- Carries the hose reel on top of a pressure washer's tube cage and ties the cage's two sides together.
- Datum: midway between two parallel steel pipes, level with their tops; x runs along the pipes, y across.
- The pipes are 26.9 mm in diameter, with centres at y = ±215 mm.
- The reel's flat foot covers x = ±75 and y = −100 to +56. It is held by four M8 bolts at x = ±58, y = −70 and +26, with nuts reached from below.
- Load: 200 N of reel, and a 200 N tug on the hose in any direction, 475 mm above the tray.
- Outdoors, with slurry and daily washing.
- 200 a year.

The tug matters more than the weight. Across the pipes, it puts 200 × 475 = 95 N m into the tray, about half of it bending each way from the middle. With the weight's 200 × 430 / 4 = 21.5 N m, the worst section sees some 69 N m.

A flat 3 mm plate 180 mm wide would reach about 255 MPa, over the yield of mild steel. I fold a 28 mm lip down along both long edges, and the stress drops to about 50 MPa.

A tug along the pipes is harder on the folded tray, because it twists it. 95 N m over the 177 mm between the lips is 537 N, up on one and down on the other. That bends each half of the tray with 537 × 430 / 4 = 58 N m, and half the weight's share adds 11 N m. On half the section this makes about 103 MPa, still under half the yield of 235 MPa.

The sheet is S235, laser cut and folded, then welded to the pipes and galvanised with them. The plate runs out to the pipes' centre lines, so it rests on their crowns and leaves an edge to weld. The lips stop 1 mm short of the pipes' inner sides, so they never hold the plate off its seat. The four holes are 9 mm, which gives the M8 bolts some play after welding.

The model, in FreeCAD:

```python
"""Tray. z = 0 is the sheet's top face, 3 mm above the pipes' tops."""

import math

import FreeCAD as App
import Part
from FreeCAD import Vector

SIDES = (-1, 1)
PIPE_D = 26.9
HOOP_Y = 215
INSIDE_Y = HOOP_Y - PIPE_D / 2
SHEET_T, TRAY_HALF, TRAY_WING, TRAY_LIP = 3, 90, 78, 28
LIP_Y = INSIDE_Y - 1
BASE_Y = -22
BASE_SCREWS = [(58 * s, 48 * t) for s in SIDES for t in SIDES]


def lip(x, t, width, length):
    """A flange folded down by 90 degrees at an inside radius of t. The flat top face ends at x, the bend goes on from there toward +x and the flange hangs down from it."""
    c = math.sqrt(0.5)

    def point(u, z):
        return Vector(x + u, -width / 2, z)

    outer = Part.Arc(
        point(0, 0), point(2 * t * c, -2 * t + 2 * t * c), point(2 * t, -2 * t)
    )
    inner = Part.Arc(
        point(t, -2 * t), point(t * c, -2 * t + t * c), point(0, -t)
    )
    profile = Part.Wire([
        outer.toShape(),
        Part.makeLine(point(2 * t, -2 * t), point(2 * t, -length)),
        Part.makeLine(point(2 * t, -length), point(t, -length)),
        Part.makeLine(point(t, -length), point(t, -2 * t)),
        inner.toShape(),
        Part.makeLine(point(0, -t), point(0, 0)),
    ])
    return Part.Face(profile).extrude(Vector(0, width, 0))


t = SHEET_T
half = TRAY_HALF
wing = TRAY_WING
depth = TRAY_LIP
holes = [(x, y + BASE_Y) for x, y in BASE_SCREWS]

plate = Part.makeBox(2 * wing, 2 * HOOP_Y, t, Vector(-wing, -HOOP_Y, -t))
corners = [e for e in plate.Edges if e.BoundBox.ZLength > t / 2]
plate = plate.makeFillet(t, corners)
middle = Part.makeBox(
    2 * (half - 2 * t), 2 * LIP_Y, t, Vector(-(half - 2 * t), -LIP_Y, -t)
)
plate = plate.fuse(middle).cut(
    [Part.makeCylinder(9 / 2, t, Vector(x, y, -t)) for x, y in holes]
)

flange = lip(half - 2 * t, t, 2 * LIP_Y, depth)
mirrored = flange.mirror(Vector(0, 0, 0), Vector(1, 0, 0))
result = plate.fuse([flange, mirrored]).removeSplitter()
Part.show(result)
```
